Mist has to leave the bowl of a plate developer through its floor and go out at the rear of the cabinet. Design the pipe for it.

Datum: the pipe's axis at the top of the bowl's floor; y rearward, z up. The floor is 1.21 mm stainless 304 with a 25.4 mm hole, and the joint must be watertight. Liquid can stand 8 mm deep before a switch ends the run, and none may enter the pipe. A flat baffle lies over the mouth, its underside at z 27, and must not throttle the draught.

The pipe leaves level, its axis at z −92.5, through a 26 mm hole in the rear wall, whose outer face is at y 165. A duct of 25.4 mm tube begins at y 198 on the same axis. A rubber cuff, 24 mm in bore, joins the two and needs 24 mm of grip.

Developer and water wet it, and the suction is slight. We build 150 machines a year.

The mouth's height is the main choice. At 20 mm above the floor it stands 12 mm over the highest liquid. That leaves 7 mm under the baffle, and the ring-shaped gap has π × 23 × 7 = 506 mm². The bore of 23 mm has only 415 mm², so the baffle doesn't throttle the flow.

Tube of 25.4 mm fits the bowl's hole, the duct and the cuff. Its 1.2 mm wall is practically as thick as the bowl's floor, so both heat alike when they are welded. It is 304 like the bowl, and is passivated after welding.

One right-angle bend over a mandrel replaces an elbow and its two joints. The radius is 50.8 mm, twice the tube's diameter, which leaves the upper leg straight where it passes the floor. The level leg ends at y 197, 32 mm behind the wall. The cuff covers 24 mm of that, and 8 mm stay free.

The model, in FreeCAD:

```python
"""Exhaust pipe."""

import math

import FreeCAD as App
import Part
from FreeCAD import Vector

TRAY_T = 1.52
TRAY_FOOT = (20, 10, 4, 3)  # across, high, screw, seat
TRAY_Z = TRAY_FOOT[1]
TRAY_TOP = TRAY_Z + TRAY_T
FOOT = (38, 32, 6, 7)  # across, high, screw, seat
BASE_T = 4.76
BASE_Z = TRAY_TOP + FOOT[1]
BOTTOM = BASE_Z + BASE_T
DEPTH = 330
CABINET_H = 273
DECK_DROP = 9.5
DECK = BOTTOM + CABINET_H - DECK_DROP
BOWL_DEPTH = 66
EXHAUST_D = 25.4
TUBE_WALL = 1.2
EXHAUST_BEND_R = 2 * EXHAUST_D
EXHAUST_AT = (-48, 0)
EXHAUST_RISE = 20
STUB_Z, STUB_Y = BOTTOM + 105, DEPTH / 2 + 32
STUB_DROP = STUB_Z - (DECK - BOWL_DEPTH)
EXHAUST_PATH = [
    Vector(0, 0, EXHAUST_RISE),
    Vector(0, 0, STUB_DROP),
    Vector(0, STUB_Y - EXHAUST_AT[1], STUB_DROP),
]
points = EXHAUST_PATH
d = EXHAUST_D
wall = TUBE_WALL
radius = EXHAUST_BEND_R

# Centre line: two straight runs joined by a 90 degree bend
start, corner, end = points
along = (corner - start).normalize()
away = (end - corner).normalize()
bend_start = corner - along * radius
bend_mid = corner + (away - along) * (radius * (1 - math.sqrt(0.5)))
bend_end = corner + away * radius
path = Part.Wire([
    Part.LineSegment(start, bend_start).toShape(),
    Part.Arc(bend_start, bend_mid, bend_end).toShape(),
    Part.LineSegment(bend_end, end).toShape(),
])

outer = Part.Wire(Part.makeCircle(d / 2, start, along))
inner = Part.Wire(Part.makeCircle(d / 2 - wall, start, along))
tube = path.makePipeShell([outer], True, False).cut(path.makePipeShell([inner], True, False))

result = tube.removeSplitter()
Part.show(result)
```
